This small shaft takes a belt's drive into a robot wrist. Count heights outward from the back face of the mitre gear on its inner end.

The gear has a 6 mm bore and a 2 mm spring pin through its hub, 3.5 below that face. Then come two ball bearings, 8 x 16 x 5, at 2 to 7 and 14 to 19, with a 7 mm sleeve between them that a lip seal runs on. The inner rings and sleeve slide on. Last is a toothed pulley, bore 8 with a flat 0.8 deep, from 19 to 28.1. A screw and washer at the outer end hold everything.

Peak torque is 0.45 N m at up to 5,300 rpm. The gear must not be pulled by the end screw. We make 400 robots a year, with one of these in each.

Strength is no problem: 0.45 N m on a 6 mm shaft with a 2 mm cross hole is about 15 MPa, and the pin sees 0.45 / 0.006 = 75 N on each side. Plain C45, turned and not hardened, will do, since the seal runs on the sleeve.

The collar settles the layout. It is 10.5 across and 2 thick, between gear and first bearing. The end screw clamps pulley, inner rings and sleeve against it, so no pull reaches the gear's pin. At 10.5 it touches the inner ring only.

The gear's seat is 5.99 and the long end 7.99, which lets everything slide on by hand.

The flat starts at 18.5, just inside the outer bearing, so the pulley seats fully. The shaft ends at 27.6, half a millimetre below the pulley, and the washer presses on the pulley, not on the shaft. The end has an M4 thread 9 deep.

The part in CadQuery (millimetres):

```python
"""Cross shaft."""

import math
import cadquery as cq

SLIP = 0.01  # comes off a small shaft that its wheels and rings are slid onto: g6
PITCH = {3: 0.5, 4: 0.7, 5: 0.8, 6: 1, 8: 1.25, 10: 1.5, 12: 1.75, 16: 2}
POINT = math.tan(math.radians(20))  # 140 degree drill point

J6_MODULE, J6_PINION_Z, J6_WHEEL_Z = 0.8, 30, 66
MITRE_BACK = 16
MITRE_BORE = 6
B688 = (8, 16, 5)
UPRIGHT_Y = J6_MODULE * (J6_PINION_Z + J6_WHEEL_Z) / 2
BREAK = 0.3
FLAT, END_M, END_DEPTH = 0.8, 4, 9  # the flat and the end thread of every pulley shaft
SHAFT_D, BEARING_GAP, SHAFT_END_Y = B688[0], 7, 82
MITRE_SEAT, MITRE_Y = 9, UPRIGHT_Y + MITRE_BACK
CROSS_PIN_D = 2
CROSS_PIN_Z = 3.5

TWIN_L, RING_SHOULDER = 2 * B688[2] + BEARING_GAP, 10.5  # a shoulder that touches the inner ring only
CROSS_COLLAR = 2  # takes the pull of the pulley's screw off the mitre gear's pin
CROSS_END = SHAFT_END_Y - MITRE_Y

mitre_seat = (
    cq.Workplane("XY", origin=(0, 0, -MITRE_SEAT))
    .circle((MITRE_BORE - SLIP) / 2)
    .extrude(MITRE_SEAT)
    .faces("<Z")
    .chamfer(BREAK)
)
collar = cq.Workplane("XY").circle(RING_SHOULDER / 2).extrude(CROSS_COLLAR).edges("%CIRCLE").chamfer(0.1)
shaft = (
    cq.Workplane("XY", origin=(0, 0, CROSS_COLLAR))
    .circle((SHAFT_D - SLIP) / 2)
    .extrude(CROSS_END - CROSS_COLLAR)
    .faces(">Z")
    .chamfer(BREAK)
    .union(collar)
    .union(mitre_seat)
)

# The flat that drives a pulley, and the thread of its end screw.
flat_low = CROSS_COLLAR + TWIN_L - 0.5
pulley_flat = (
    cq.Workplane("XY")
    .box(FLAT + 1, 28, CROSS_END + 6 - flat_low, centered=(False, True, False))
    .translate((SHAFT_D / 2 - FLAT, 0, flat_low))
)

# Threads END_DEPTH deep, drilled three pitches deeper.
pitch = PITCH[END_M]
drill_d = round(END_M - pitch + 0.01, 1)
deep = END_DEPTH + 3 * pitch
end_screw = (
    cq.Workplane("XZ", origin=(0, 0, CROSS_END))
    .polyline([
        (0, 0),
        (END_M / 2, 0),
        (END_M / 2, -END_DEPTH),
        (drill_d / 2, -END_DEPTH),
        (drill_d / 2, -deep),
        (0, -deep - drill_d / 2 * POINT),
    ])
    .close()
    .revolve(360, (0, 0), (0, 1))
)

cross_pin = (
    cq.Workplane("YZ", origin=(0, 0, -CROSS_PIN_Z))
    .circle(CROSS_PIN_D / 2)
    .extrude(MITRE_BORE / 2 + 1, both=True)
)

result = shaft.cut(pulley_flat).cut(end_screw).cut(cross_pin)
```
